This piece joins a drone's folding arm to its body. Datum: the fold pin's axis, x out along the open arm, z up. The tube and the load are placed in the arm's own axes, which rise 3°; the body's faces, the lock, the pad and the plate are placed in level ones.

The 5.96 mm pin lies level across, between bush flanges 36.2 mm apart. It turns with the arm, held by an M4 set screw from below, which stands in a 5 mm waist at the pin's middle. The arm tube, 35 mm outside and glued into this piece, starts at x = 24 on an axis at z = 18; three leads run through it. Open, the arm rises 3° and rests on the body's upright stop face at x = −13, under a roof at z = 39. A 23 mm slot splits that face.

A sprung lock pin stands over the fold pin. Its 13 mm head, z = 30.5 to 34, narrows upward by 2° a side, with a 7 mm neck above it. It must wedge the arm on the stop, and the closing arm must press it down. The arm folds down 93°, rubbing a rubber pad at x = −6.2, until its underside meets the upright face round the pad, at x = −7.56.

A plate at z = 43 reaches x = 15; the body's opening is 55 mm wide. Load: 128 N up at x = 497. 900 a year.

The proof load makes 128 x 0.497 = 64 N m. About 33 mm above the pin that is 1.9 kN on the stop, through a small hook, so I choose 7075-T6. The barrel is turned and bored; heel and hook are milled from the rest of the bar.

The tube sits 56 mm deep, 1.6 diameters, in a 35.1 mm bore, with two M4 threads below for screws that key it. A 25 mm bore behind passes the leads. A 54 mm flange fills the body's 55 mm opening to within 0.5 mm a side and is cut flat at z = 41.2 to pass under the plate.

The hook has two shoulders that meet the stop and a 16 mm beak between them, which enters the slot. The beak's curved underside presses the lock down on closing. Behind it an overhung vee, 35° to either side, matches the head's 2° taper. The 36 mm heel is round, so it squeezes the pad in passing, with a flat that rests on it when open.

CAD program (build123d, mm):

```python
"""Root socket, in the open arm's own axes, which rise 3 degrees from the body's."""

import math
from build123d import *

DIHEDRAL = 3
AXIS_UP = 18  # tube axis above the fold pin
STOP_X = -13
ROOF_Z = 39
LEDGE_Z = 7
KNUCKLE_W, KNUCKLE_R, KNUCKLE_TOP, KNUCKLE_EDGE = 36, 7.5, 36, 4
HEEL_FLAT, HEEL_LEAD, THROAT_R, HOOK_Z = 6.5, (2.5, 0.7), 8.5, 31
RAMP_X, RAMP_R, RAMP_SWEEP = -7, 38, 28  # under the beak; it meets the lock's head at 22 degrees
BEAK_W, BEAK_R, BEAK_TIP, BEAK_ROOT = 16, 38.5, 0.8, 3.2
BUSH = (6, 8, 8, 12, 1)  # bore, outside, length, flange, flange thickness
FORK_W = KNUCKLE_W + 2 * BUSH[4] + 0.2
HEAD_D = 13
HEAD_Z = 30.5
WEDGE = 2
SEAT_Z, SEAT_FRONT, SEAT_VEE, SEAT_R, NECK_SLOT = 28, 7.6, 35, 5.2, 7.8  # the vee's flanks lie SEAT_VEE to either side of the arm
TUBE_D = 35
TUBE_X = 24
TUBE_SEAT = TUBE_D + 0.1
SOCKET_BACK, SOCKET_END = -27, 80
FLANGE_X, FLANGE_T, FLANGE_D = 13, 3, 54
BARREL_D, BARREL_END, SPIGOT_D = 46, 66, 42
BARREL_RIB = (14, 20, 5)  # width of the rib along its top, height of the facets beside it, radius of their ends
CABLE_BORE = 25
FLANGE_FLAT = AXIS_UP + BARREL_D / 2 + 0.2  # passes under the upper plate
TUBE_SCREWS, TUBE_SPOT = (34, 56), (10, 1)
HANG = (Align.CENTER, Align.CENTER, Align.MAX)
FLIP = Rot(180, 0, 0)


def tan(degrees):
    return math.tan(math.radians(degrees))


def half_section(points):
    """Half of a turned section, from (radius, z) corners."""
    with BuildSketch(Plane.XZ) as section:
        Polygon(*points, align=None)
    return section.sketch


def drill(d, depth):
    """A hole down from each current location."""
    Cylinder(d / 2, depth, align=HANG, mode=Mode.SUBTRACT)


def facing(at, direction):
    return Location(Plane(at, z_dir=direction))


def knuckle_side():
    """A heel round the pin, and a hook whose beak presses the lock down as the arm swings home."""
    heel = math.sqrt(KNUCKLE_R ** 2 - HEEL_FLAT ** 2)
    throat, foot = Vector(HOOK_Z - heel - HEEL_FLAT, HOOK_Z), Vector(RAMP_X, HOOK_Z)
    tip = foot + Vector(0, RAMP_R).rotate(Axis.Z, RAMP_SWEEP) - Vector(0, RAMP_R)
    back = tip.normalized() * BEAK_R
    with BuildSketch(Plane.XZ) as side:
        with BuildLine():
            Polyline((0, BEAK_R), (TUBE_X, BEAK_R), (TUBE_X, -KNUCKLE_R), (0, -KNUCKLE_R))
            RadiusArc((0, -KNUCKLE_R), (-HEEL_FLAT, -heel), KNUCKLE_R)
            Polyline((-HEEL_FLAT, -heel), (-HEEL_FLAT, heel), throat, foot)
            RadiusArc(foot, tip, -RAMP_R)
            Line(tip, back)
            RadiusArc(back, (0, BEAK_R), BEAK_R)
        make_face()
        for corner, radius in ((throat, THROAT_R), (tip, BEAK_TIP), (back, BEAK_TIP)):
            fillet(side.vertices().sort_by_distance(corner)[0], radius)
    return side.sketch


def knuckle_end():
    with BuildSketch(Plane.YZ.offset(FLANGE_X)) as end:
        with Locations((0, (KNUCKLE_TOP - KNUCKLE_R) / 2)):
            Rectangle(KNUCKLE_W, KNUCKLE_TOP + KNUCKLE_R)
        fillet(end.vertices().group_by(Axis.Y)[-1], KNUCKLE_EDGE)
    return end.sketch


PLUMB = Rot(0, DIHEDRAL, 0)  # the body's level axes, seen from the open arm


def head_radius(z):
    return HEAD_D / 2 - (z - HEAD_Z) * tan(WEDGE)


def lock_seat(z=SEAT_Z):
    """An overhung vee. The lock's head rises into it and wedges the hook against the body's stop face."""
    narrowing = (z - SEAT_Z) * tan(WEDGE)
    apex, front = -head_radius(z) / math.sin(math.radians(SEAT_VEE)), SEAT_FRONT - narrowing
    with BuildSketch(Plane.XY.offset(z)) as seat:
        Polygon((apex, 0), *[(front, s * (front - apex) * tan(SEAT_VEE)) for s in (-1, 1)], align=None)
        fillet(seat.vertices(), SEAT_R - narrowing)
    return PLUMB * seat.sketch


def hook_plan():
    """What stays of the hook, from above: two shoulders that take the lift, and the beak between them."""
    with BuildSketch(Plane.XY.offset(ROOF_Z)) as plan:
        with Locations((STOP_X, 0)):
            Rectangle(TUBE_X - STOP_X, FORK_W + 2, align=(Align.MIN, Align.CENTER))
            Rectangle(2 * (STOP_X - SOCKET_BACK + 2), BEAK_W)
        fillet([v for v in plan.vertices() if abs(v.X - STOP_X) < 0.1 and abs(v.Y) < BEAK_W], BEAK_ROOT)
    return PLUMB * plan.sketch


def heel_lead(s):
    """The slant that leads a cheek of the heel between the bushes."""
    long, deep = HEEL_LEAD
    return [(-HEEL_FLAT + k * long, s * (KNUCKLE_W / 2 - (1 - k) * deep)) for k in (-1, 2)]


SOCKET_OUTSIDE = [(SPIGOT_D / 2 - 1, SOCKET_END), (SPIGOT_D / 2, SOCKET_END - 1), (SPIGOT_D / 2, BARREL_END), (BARREL_D / 2 - 1, BARREL_END), (BARREL_D / 2, BARREL_END - 1),
                  (BARREL_D / 2, FLANGE_X + FLANGE_T), (FLANGE_D / 2 - 1, FLANGE_X + FLANGE_T), (FLANGE_D / 2, FLANGE_X + FLANGE_T - 1), (FLANGE_D / 2, FLANGE_X)]
SOCKET_SEAT = [(TUBE_SEAT / 2 + 0.5, SOCKET_END), (TUBE_SEAT / 2, SOCKET_END - 0.5), (TUBE_SEAT / 2, TUBE_X), (CABLE_BORE / 2, TUBE_X)]
ALONG_TUBE = Pos(0, 0, AXIS_UP) * Rot(0, 90, 0)

tube_axis, (rib, facet, end) = Axis((0, 0, AXIS_UP), (1, 0, 0)), BARREL_RIB
with BuildPart() as socket:
    extrude(knuckle_end(), FLANGE_X - SOCKET_BACK, dir=(-1, 0, 0))
    extrude(knuckle_side(), KNUCKLE_W, both=True, mode=Mode.INTERSECT)
    extrude(hook_plan(), -2 * ROOF_Z, mode=Mode.INTERSECT)
    with BuildSketch(Plane.XY.offset(LEDGE_Z)):
        for s in (1, -1):
            (x0, y0), (x1, y1) = heel_lead(s)
            Polygon(*[(x0, y0), (x1, y1), (x0, y1)][::s], align=None)
    extrude(amount=-LEDGE_Z - KNUCKLE_R, mode=Mode.SUBTRACT)
    revolve(ALONG_TUBE * half_section([(0, SOCKET_END), *SOCKET_OUTSIDE, (0, FLANGE_X)]), tube_axis)
    revolve(ALONG_TUBE * half_section([(0, SOCKET_END), *SOCKET_SEAT, (CABLE_BORE / 2, RAMP_X), (0, RAMP_X)]), tube_axis, mode=Mode.SUBTRACT)
    split(bisect_by=Plane.XY.offset(FLANGE_FLAT), keep=Keep.BOTTOM)
    with BuildSketch(Plane.XY.offset(AXIS_UP + facet)):
        with Locations(*[(FLANGE_X + FLANGE_T + 0.5 + SOCKET_END / 2, s * (rib / 2 + end)) for s in (1, -1)]):
            SlotOverall(SOCKET_END, 2 * end)
    extrude(amount=BARREL_D, mode=Mode.SUBTRACT)
    extrude(lock_seat(), ROOF_Z - SEAT_Z, taper=WEDGE, mode=Mode.SUBTRACT)
    with Locations(PLUMB * Pos(0, 0, ROOF_Z)):  # the lock's neck passes this slot
        Box(-2 * SOCKET_BACK, NECK_SLOT, ROOF_Z - AXIS_UP, align=(Align.MAX, Align.CENTER, Align.MAX), mode=Mode.SUBTRACT)
    with Locations(facing((0, KNUCKLE_W / 2, 0), (0, 1, 0))):
        CounterSinkHole(BUSH[0] / 2, BUSH[0] / 2 + 0.5, KNUCKLE_W, 90)
    with Locations(Pos(0, 0, -KNUCKLE_R) * FLIP):
        drill(4, KNUCKLE_R)
    with Locations(*[Pos(x, 0, AXIS_UP - BARREL_D / 2) * FLIP for x in TUBE_SCREWS]):
        drill(4, 8)
        drill(*TUBE_SPOT)

result = socket.part
```
